A drive wheel slides onto a 20 mm shaft and has to be held there so that a fitter can release it with one key. Your part sits between the screw and the wheel's hub.

The screw is an M8 button head, 14 mm across, in the shaft's centre. The hub's face is about 40 mm across, and its bore opens to 21 mm there, with a 6 mm keyway running out beside it. The shaft ends 1 mm below that face and must stay clear. The screw is secured with threadlocker, so take 2 kN of clamping force; the wheel itself pushes outward with some 300 N in turns. It gets wet from floor cleaning. Quantity: 200 a year.

The part must bridge a 21 mm opening and press on the hub around it. An outside diameter of 25 mm gives a seat 2 mm wide, broken only by the keyway, and a 9 mm hole clears the M8 screw.

Thickness follows from bending. With 2 kN between the screw head and the seat, the moment across a diameter is about 2000 / π x 5.75 = 3.7 N m. On a section 16 wide and 3 thick that gives 150 MPa, which 11SMnPb30 carries. It would not stand the full tightening of an M8, hence the threadlocker.

It is drilled and parted from 25 mm bright bar, so the outside needs no cut. The outer rim has a 0.5 mm chamfer where fingers meet it. Zinc plating keeps off rust from wet floors.

The model, in CadQuery:

```python
"""End washer."""

import cadquery as cq

CLEAR = {3: 3.4, 4: 4.5, 5: 5.5, 6: 6.6, 8: 9}  # ISO 273 clearance holes
END_WASHER_D, END_WASHER_T, RING_CHAMFER = 25, 3, 0.5

outside = END_WASHER_D
bore = CLEAR[8]
length = END_WASHER_T

result = (
    cq.Workplane("XY")
    .circle(outside / 2)
    .extrude(length)
    .faces(">Z")
    .edges()
    .chamfer(RING_CHAMFER)
    .faces(">Z")
    .workplane()
    .hole(bore)
)
```
